This deck joins a disinfection robot's base to its lamp column. Datum: deck centre, front −y, angles from the front toward +x.
- Below: four posts at (±70, ±70). Above: six at radius 106, every 60° from 0°. All have 8.8 mm spigots, 3 long, and M6 screws with 13.6 mm flanges, which cover the spigots' holes.
- A 100 N push at the column's head brings 110 N m.
- On top: circuit board on six M3 points, x −75, −20, 75, y −57, 37, raised 8; three ballasts at radius 137, at 0, 90 and 270°, M4 pairs 186 apart; router, M4 on 110 × 30 round (0, 148); tray, six M3 at radius 198 from 30°; light ring, radius 222 to 225.
- Cables: 40 mm grommets at (±34, 68).
- With the tray lifted, a 6 mm driver must reach screws below at radius 207: ±25, ±47, ±63, ±110, ±160°.
- A laser scanner looks out just beneath: flat, dark underside.
- 500 a year.

Everything here is a hole pattern in one plane, so a flat disc does the job: laser-cut S235, with the spigot holes and threads finished in a jig.

The tilting moment sets the thickness. It puts 110 / (3 × 0.106) = 346 N on the most loaded upper post, which stands 79 mm from each of the two nearest lower posts. That bends the deck with about 173 × 0.079 = 14 N m. At 4 mm, a strip 60 mm wide less the 9 mm hole carries it at about 100 MPa, well under the steel's 235. Four millimetres also gives M3 and M4 screws enough thread without nuts.

The radius is 224.5 mm, so the light ring stands on the rim and the deck does not show past it. Ten 7 mm holes pass the driver. The board's six standoffs are clinched, so they can't turn when its screws are driven. Black powder coat keeps the underside dark; threads and post seats stay bare.

CAD program (CadQuery, mm):

```python
"""Upper deck. Its black underside is the roof of the lidar's slot. A driver reaches the skirts' screws through the holes at its rim."""

import math
import cadquery as cq

SIDES = (-1, 1)
CLINCH = {3: (4.2, 6.3, 1.5), 4: (5.4, 7.9, 2)}  # self-clinching nuts: hole, diameter and height; the board's standoffs take the M3 hole
PLATE = 4
POST_HOLE = 9
BASE_R = 225
SKIRT_SCREW_R, SKIRT_SCREW_ANGLES = 207, (25, 47, 63, 110, 160, 200, 250, 297, 313, 335)
CARRIER_SCREW_R = 198
TUBES = 6
FOOT_SCREW_R = 106
LOOM_HOLE_D = 40
NECK_POST_XY = 70
NECK_HOLE = (34, 68)  # a pair
BOARD_Y = -10
BOARD_SCREWS = (150, 94)
BOARD_MIDDLE_X = -20
BALLAST_R = 137
BALLAST_ANGLES = (0, 90, 270)
BALLAST_SCREWS = 186
ROUTER_Y = 148
ROUTER_SCREWS = (110, 30)


def sin(a):
    return math.sin(math.radians(a))


def cos(a):
    return math.cos(math.radians(a))


def polar(r, angle):
    """A place at that radius; the angle counts from the front toward +x."""
    return (r * sin(angle), -r * cos(angle))


def astride(r, angle, pitch):
    """Two places, to either side of the one at that radius and angle."""
    x, y = polar(r, angle)
    return [(x + s * pitch / 2 * cos(angle), y + s * pitch / 2 * sin(angle)) for s in SIDES]


def grid(pitch, x=0, y=0):
    return [(x + i * pitch[0] / 2, y + k * pitch[1] / 2) for i in SIDES for k in SIDES]


TUBE_ANGLES = [k * 360 / TUBES for k in range(TUBES)]
RIB_ANGLES = [a + 180 / TUBES for a in TUBE_ANGLES]
NECK_POSTS = grid((2 * NECK_POST_XY, 2 * NECK_POST_XY))
COLUMN_POSTS = [polar(FOOT_SCREW_R, a) for a in TUBE_ANGLES]
SKIRT_BOLTS = [polar(SKIRT_SCREW_R, a) for a in SKIRT_SCREW_ANGLES]
CARRIER_BOLTS = [polar(CARRIER_SCREW_R, a) for a in RIB_ANGLES]
BALLAST_BOLTS = [p for a in BALLAST_ANGLES for p in astride(BALLAST_R, a, BALLAST_SCREWS)]
NECK_HOLES = [(s * NECK_HOLE[0], NECK_HOLE[1]) for s in SIDES]
BOARD_HOLES = grid(BOARD_SCREWS) + [(BOARD_MIDDLE_X, s * BOARD_SCREWS[1] / 2) for s in SIDES]
BOARD_BOLTS = [(x, BOARD_Y + y) for x, y in BOARD_HOLES]
ROUTER_BOLTS = grid(ROUTER_SCREWS, 0, ROUTER_Y)

t = PLATE
holes = [(POST_HOLE, COLUMN_POSTS + NECK_POSTS), (LOOM_HOLE_D, NECK_HOLES), (7, SKIRT_BOLTS), (CLINCH[3][0], BOARD_BOLTS), (4, BALLAST_BOLTS + ROUTER_BOLTS), (3, CARRIER_BOLTS)]

flat = cq.Workplane("XY").circle(BASE_R - 0.5).extrude(t)
for d, places in holes:
    flat = flat.faces(">Z").workplane(origin=(0, 0, t)).pushPoints(places).hole(d)

result = flat
```
